A glass-filled nylon propeller is clamped on a motor by a central nut, and the nut alone would dig into it. Please design what goes between them.

The propeller's hub is 20 mm across and 8 mm thick, on a 6 mm spigot with an M6 thread. The spigot ends 16.5 mm above the hub's lower face, and the nut needs at least 6 mm of it. The nut's seat is a hexagon 10 mm across flats.

The drive goes through friction, with up to 0.68 N m at 8,000 rpm, so it must also run true. Crews take propellers off for every trip. We need 120 a year.

The nut's own seat is only 86.6 − 28.3 = 58.3 mm². A washer of 18 mm outside and 6.2 mm bore, with 0.3 mm chamfers on its outer edges, puts about 208 mm² on the nylon, so the hub creeps less and the clamping force lasts. It stays 1 mm inside the hub's rim.

It is 1.5 mm thick, to stay flat where it reaches past the hexagon. That leaves 16.5 − 8 − 1.5 = 7 mm of thread for the nut.

I turn it from 6061 bar, bore and outside in one chucking, so they are concentric. With 0.1 mm of play round the spigot and a mass of 0.9 g, its unbalance is at most 0.09 g mm.

The part in FreeCAD (millimetres):

```python
"""Propeller washer. z = 0 is its face on the hub, 8 mm above the hub's lower face."""

import FreeCAD as App
import Part
from FreeCAD import Vector

BREAK = 0.3  # chamfer on the outer edges
PROP_BORE = 6
WASHER_D = 18
WASHER_T = 1.5


def half_section(profile):
    """A profile of (radius, z), standing ready to revolve about z."""
    points = [Vector(r, 0, z) for r, z in profile]
    return Part.Face(Part.makePolygon(points + points[:1]))


def ring_profile(outer, bore, z0, z1, edge=BREAK):
    return [(bore / 2, z0), (outer / 2 - edge, z0), (outer / 2, z0 + edge), (outer / 2, z1 - edge), (outer / 2 - edge, z1), (bore / 2, z1)]


outer = WASHER_D
bore = PROP_BORE + 0.2
length = WASHER_T
edge = BREAK
start = 0

ring = half_section(ring_profile(outer, bore, start, start + length, edge)).revolve(Vector(0, 0, 0), Vector(0, 0, 1), 360)

result = ring
Part.show(result)
```
